The front idler of a rubber track is carried by a square steel tube that slides inside a larger one to tension the belt. Once the belt is tight, two M8 screws clamp the slide up against the outer tube's roof. Design the piece that these screws pull on.

The slide is 45 mm square outside with 3 mm walls and 3 mm inner corner radii. Its rear mouth is open and is the datum. The screws come down through the roof on the centre line, 21 and 51 mm ahead of the mouth, and reach 11 mm below the roof's underside. A separate thrust screw takes the belt's push of up to 2.1 kN, but the clamps must stay tight under shaking, mud and water. No spanner fits inside, and the piece must not drop when the screws are out. We need 20 a year.

Loose nuts would turn and fall, so both threads go into one steel bar that is welded to the slide. S355 matches the tube and welds to it without trouble.

The bar is 8 mm thick. That gives each M8 screw one diameter of thread, and its 11 mm of reach passes right through. At 20 mm wide, it lies on the flat of the roof, clear of the inner corner radii, and leaves 6 mm of steel beside each thread.

It is 72 mm long and ends flush with the mouth, where the torch can reach. The rear thread's centre is 21 mm from that edge, which keeps it away from the weld. The same 21 mm at the front makes the bar symmetrical, so it cannot go in the wrong way round.

It is laser-cut from plate with 3 mm corners. The two holes are drilled and tapped in a jig, to match the 30 mm spacing in the slide.

The bar alone does not keep the clamps tight under shaking. Its threads are plain, and each screw grips only 5 mm of steel, 2 in the outer tube and 3 in the slide, so a little settling slackens it. So both screws go in with medium-strength threadlocker on clean, dry threads, renewed each time the belt is tensioned. It stops them from turning loose, and also keeps water out of the threads.

The part in build123d (millimetres):

```python
"""Nut bar. Welded into the slide's mouth, for the clamp screws.

x runs rearward from the front idler's axle, so the mouth is at x = 186. The face at z = 8 lies against the slide's roof.
"""

from build123d import *

SLIDE_X = (-20, 186)
SLIDE_SCREWS = (135, 165)
NUT_BAR = (72, 20, 8)
HIGH = (Align.CENTER, Align.CENTER, Align.MAX)


def holes(diameter, points, plane=Plane.XY, depth=None):
    """Holes square to a plane: right through, or so deep below it."""
    with Locations(*[plane.location * Pos(*p) for p in points]):
        Cylinder(diameter / 2, depth or 2000, align=HIGH if depth else Align.CENTER, mode=Mode.SUBTRACT)


with BuildPart() as bar:
    with BuildSketch():
        with Locations((SLIDE_X[1] - NUT_BAR[0] / 2, 0)):
            RectangleRounded(*NUT_BAR[:2], 3)
    extrude(amount=NUT_BAR[2])
    holes(8, [(x, 0) for x in SLIDE_SCREWS])  # M8; medium-strength threadlocker on the screws, renewed at each tensioning

result = bar.part
```
